A sheet-metal connector box hangs on two brackets, one near each side. Allow for 100 N on each, at the upper screw, when plugs are pushed in.

Datum: x runs back from the inside of the box's front, y up from the robot's foot. The front has M3 screws at y 40 and 130, reaching 4.5 mm in. The foot has M4 threads at x 35 and 50. The box's floor, 1.5 thick, lies at y 0 and reaches back to x 26.5, just over the foot's edge. A socket's flange stands 4 mm back from the front, up to y 26. On one bracket a circuit board hangs on two M3 pillars, whose 6 mm studs enter from behind, in line with the front screws. Sideways there are 6.5 mm from the screws' plane to the box's side wall, but only 5.3 to the edge of a sheet cover, which the toe passes at about x 50. On the inner side of one bracket a second socket's flange, 4 mm deep and up to y 36.5, is 5.25 mm from that plane. Indoors, dry. 400 a year.

All screws lie in one plane, so the bracket can be a flat profile, laser-cut from 9.53 mm 6061-T6 plate, with its holes drilled into the edges in a jig. That leaves 1.7 mm to the side wall, but only 0.5 to the cover's edge and to the second socket's flange, so the plate can't be thicker.

The upright leg is 12 mm deep. A thread right through it takes the front screw's 4.5 mm and the pillar's 6 from behind, with 1.5 between them. Both brackets are alike, though only one carries the board.

Below y 28 the front edge is set back 4.5 mm, to pass the socket's flange. The underside is raised 3 mm up to x 27, over the box's floor. Behind that a toe 12 mm high stands on the foot, with two M4 clearance holes.

The weakest place is the toe's front hole. There 100 N × 124 mm bends a section of 5 × 12 mm: 103 MPa, under half of the alloy's yield.

The part in build123d (millimetres):

```python
"""Box bracket."""

import math
from build123d import *

CLEARANCE = {2: 2.4, 2.5: 2.9, 3: 3.4, 4: 4.5, 5: 5.5, 6: 6.6}  # ISO 273 medium
SHEET = 1.52


def grid(xs, ys):
    return [(x, y) for x in xs for y in ys]


def both(size, middle=0):
    return middle - size, middle + size


def facing(points, way):
    """Places on a face that looks the given way."""
    return [Plane(point, z_dir=way).location for point in points]


FOOT_T = 20
BOX_FACE = 156
BOX_X, BOX_ROWS = 67, (60, 150)  # the four screws that hold it
BOX_FLOOR, BOX_BRACKET_T, BOX_BRACKET_DEEP, TOE_H, TOE_SCREWS = 28, 9.53, 12, 12, grid(both(BOX_X), (-119.5, -104.5))
DOWN = (Align.CENTER, Align.CENTER, Align.MAX)


def outline(corners):
    """A sketch through corners (x, y), or (x, y, radius) where they are rounded."""
    bends = []
    for before, (x, y, *radius), after in zip([corners[-1], *corners], corners, [*corners[1:], corners[0]]):
        corner, r = Vector(x, y), sum(radius)
        back, on = [(Vector(*p[:2]) - corner).normalized() for p in (before, after)]
        half = math.radians(back.get_angle(on)) / 2
        middle = corner + (back + on).normalized() * r * (1 / math.sin(half) - 1) if r else corner
        bends.append((corner + back * r / math.tan(half), middle, corner + on * r / math.tan(half)))
    with BuildSketch() as sketch:
        with BuildLine():
            for (start, middle, end), following in zip(bends, bends[1:] + bends[:1]):
                if (end - start).length > 1e-6:
                    ThreePointArc(start, middle, end)
                if (following[0] - end).length > 1e-6:
                    Line(end, following[0])
        make_face()
    return sketch.sketch


def pad(corners, low, high, mode=Mode.ADD):
    extrude(Pos(0, 0, low) * outline(corners), high - low, dir=(0, 0, 1), mode=mode)


def drilled(places, d, depth):
    with Locations(*places):
        Cylinder(d / 2, depth, align=DOWN, mode=Mode.SUBTRACT)


def cleared(places, m, depth):
    drilled(places, CLEARANCE[m], depth)


BOX_INSIDE = SHEET - BOX_FACE

top, heel, toe = BOX_ROWS[1] + 6 - FOOT_T, BOX_FLOOR - SHEET + 0.5, TOE_SCREWS[1][1] + 6 - BOX_INSIDE
with BuildPart() as bracket:
    pad([(4.5, 3, 2), (heel, 3), (heel, 0), (toe, 0), (toe, TOE_H, 2), (heel + 1, TOE_H, 4), (BOX_BRACKET_DEEP, 34, 4), (BOX_BRACKET_DEEP, top, 2), (0, top, 2), (0, 33), (4.5, 28, 2)], 0, BOX_BRACKET_T)
    drilled(facing([(0, z - FOOT_T, BOX_BRACKET_T / 2) for z in BOX_ROWS], (-1, 0, 0)), 3, BOX_BRACKET_DEEP)
    cleared(facing([(y - BOX_INSIDE, TOE_H, BOX_BRACKET_T / 2) for _, y in TOE_SCREWS[:2]], (0, 1, 0)), 4, TOE_H)

result = bracket.part
```
